Two right-angle corners in a robot's wrist turn the tool drive, each with a pair of identical 1:1 gears, so 4,000 are needed a year. From the point where a pair's axes cross, each shaft starts at about 15 mm with an M5 end thread and an 18-tooth, module 0.8 spline as far as 22 mm, is 12.2 mm in diameter to 31 mm, and then 17.01 mm; a shim against a bearing or shoulder begins at 35.5 mm. At one corner, larger gears end 24 mm from the crossing point, and the gears also pass a 49 mm bore. Each mesh carries 23 N m at peak and up to 2,400 rpm in grease, with 0.12 mm of backlash, but the spline must have no play. The shop can't grind flanks.

The larger gears allow less than 24 mm of radius. Seventeen teeth of module 2.5 reach 23 mm, which also passes the 49 mm bore. The teeth are 8.8 mm long, and the peak force at their middle is 23 / 0.018 = 1,280 N.

Two jobs share the bore. Its rear part, ground to 17 mm, presses on the last 4.5 mm of the 17.01 mm journal and centres the gear. The front 7.2 mm is splined and takes the torque. Gaps 0.01 mm wider than the shaft's teeth would slide on easily but leave play, so they are 0.01 mm narrower, measured after hardening, and the spline presses on. A keyway in a 17 mm bore would come within about 1 mm of the tooth roots at the front; the spline leaves nearly 4 mm.

A 24 mm hub reaches back to the shim, which sets the mesh. The flat front face takes the end screw's washer.

It is 16MnCr5: turned and splined, teeth milled 0.06 mm thin and thinner still by what they grow in the quench, then case hardened, and the rear bore ground last.

CAD program (CadQuery, mm):

```python
"""Small mitre gear. The pair's axes cross at the origin, and the gear lies toward -z."""

import math
import cadquery as cq


def polar(r, angle):
    return r * math.cos(math.radians(angle)), r * math.sin(math.radians(angle))


EDGE_BREAK = 0.5
LIGHT_PRESS = 0.01  # the hub's spline gaps are narrower than the shaft's teeth by this, measured after hardening
SHIM = 0.5  # nominal; each is chosen at assembly, in steps of 0.02
BACKLASH = 0.06
MITRE_MODULE = 2.5
SMALL_MITRE_TEETH = 17
SMALL_CONE = [(18.5, -24), (23, -19.5), (17.7, -15)]
SPLINE_MODULE = 0.8
SPLINE_TEETH = 18
START, SPLINE_START, END = SHIM - 36, -22.2, -15
HUB_D, BORE_D, SPLINE_BORE_D = 24, 17, 13


def half_tooth(module, teeth, r, backlash):
    """Half the angle of a 20 degree involute tooth at that radius."""
    pitch, pressure = module * teeth / 2, math.radians(20)
    roll = math.acos(min(1, pitch * math.cos(pressure) / r))
    return math.degrees((math.pi * module / 2 - backlash) / (2 * pitch) + math.tan(pressure) - pressure - math.tan(roll) + roll)


def flank(module, teeth, backlash, low=-1.25, high=1.25, count=5):
    """(radius, half angle) up one flank."""
    pitch = module * teeth / 2
    root, tip = pitch + low * module, pitch + high * module
    foot = max(root, pitch * math.cos(math.radians(20)))
    radii = [root] * (foot - root > 1e-6) + [foot + (tip - foot) * k / (count - 1) for k in range(count)]
    return [(r, half_tooth(module, teeth, r, backlash)) for r in radii]


def spline_socket(module, teeth):
    side = flank(module, teeth, LIGHT_PRESS, -1.1, 1.15, 4)
    return [polar(r, 360 * k / teeth + way * a) for k in range(teeth) for way in (-1, 1) for r, a in side[::-way]]


def mitre_gap(teeth):
    """Half the gap on the back cone as (across, height over the pitch cone): the root's middle, then the foot, middle and top of the flank."""
    virtual = teeth * math.sqrt(2)
    pitch = MITRE_MODULE * virtual / 2
    side = [polar(r, 180 / virtual - half_tooth(MITRE_MODULE, virtual, r, BACKLASH)) for r in (pitch + k * MITRE_MODULE for k in (-0.85, 0.15, 1.3))]
    return [(0, -1.35 * MITRE_MODULE)] + [(across, along - pitch) for along, across in side]


def back_cone(teeth, across, height):
    r = MITRE_MODULE * teeth / 2
    return cq.Vector(r + height * math.sqrt(0.5), across, -r + height * math.sqrt(0.5))


def gap_solid(teeth):
    """One gap of a straight mitre gear, on +x."""
    root, *side = mitre_gap(teeth)
    sections = []
    for size in (0.5, 1.08):
        one, other = ([back_cone(teeth, way * across, height) * size for across, height in side] for way in (1, -1))
        sections.append(cq.Wire.assembleEdges([
            cq.Edge.makeThreePointArc(other[0], back_cone(teeth, *root) * size, one[0]),
            cq.Edge.makeThreePointArc(*one),
            cq.Edge.makeLine(one[-1], other[-1]),
            cq.Edge.makeThreePointArc(*other[::-1]),
        ]))
    return cq.Solid.makeLoft(sections, True)


# (radius, z), with the edges at the two ends chamfered
profile = [
    (HUB_D / 2 - EDGE_BREAK, START),
    (HUB_D / 2, START + EDGE_BREAK),
    (HUB_D / 2, -24),
    *SMALL_CONE,
    (SPLINE_BORE_D / 2 + EDGE_BREAK, END),
    (SPLINE_BORE_D / 2, END - EDGE_BREAK),
    (SPLINE_BORE_D / 2, SPLINE_START),
    (BORE_D / 2, SPLINE_START),
    (BORE_D / 2, START + EDGE_BREAK),
    (BORE_D / 2 + EDGE_BREAK, START),
]
gear = cq.Workplane("XZ").polyline(profile).close().revolve(360, (0, 0, 0), (0, 1, 0))

# a tooth stands on +x
gap = gap_solid(SMALL_MITRE_TEETH)
for k in range(SMALL_MITRE_TEETH):
    turned = gap.rotate(cq.Vector(0, 0, 0), cq.Vector(0, 0, 1), (k + 0.5) * 360 / SMALL_MITRE_TEETH)
    gear = gear.cut(cq.Workplane(obj=turned))

socket = (
    cq.Workplane("XY", origin=(0, 0, SPLINE_START))
    .polyline(spline_socket(SPLINE_MODULE, SPLINE_TEETH))
    .close()
    .extrude(END - SPLINE_START)
)

result = gear.cut(socket)
```
